A 60 x 60 x 5 mm square tube hangs from the swivel spindle of a lifting arm, and this piece joins the two. The spindle has four M10 threads on a 90 mm circle, reached from below beside the tube, and a 39.6 mm pilot that stands 4 mm into this piece through a 6 mm disc between them. Tube, tool and load weigh 1.5 kN and hang off-centre, which brings up to 0.8 kN m of bending. The tube must hang square to the spindle. One is needed per arm, 60 a year.

The screws set the layout. I place the four holes opposite the flat sides of the tube, not its corners. A 16 mm screw head then clears the tube's wall by 7 mm, which leaves room for the weld and a key. Opposite the corners the heads would run into the tube.

The outside is 112 mm, so the heads lie 3 mm inside the rim. Tipping about that rim, the farthest screw sees about 5 kN, well within M10.

The plate is S235, laser-cut a little thick and welded to the end of the tube. It is faced to 12 mm, bored to 40 mm for the pilot and drilled afterwards, because welding would otherwise tilt the face and the long tube would show it at its foot.

CAD program (CadQuery, mm):

```python
"""Drop flange."""

import cadquery as cq

CLEAR = {4: 4.5, 5: 5.5, 6: 6.6, 8: 9, 10: 11, 12: 13.5, 16: 17.5, 20: 22}
WRIST_UNIT_FLANGE = 108
PILOT_D = 40
WRIST_PCD = 90
DROP_FLANGE_T = 12

result = (
    cq.Workplane("XY")
    .circle(WRIST_UNIT_FLANGE / 2 + 2)
    .circle(PILOT_D / 2)
    .extrude(DROP_FLANGE_T)
    .faces(">Z")
    .workplane(origin=(0, 0, DROP_FLANGE_T))
    .polarArray(WRIST_PCD / 2, 0, 360, 4)
    .hole(CLEAR[10])
)
```
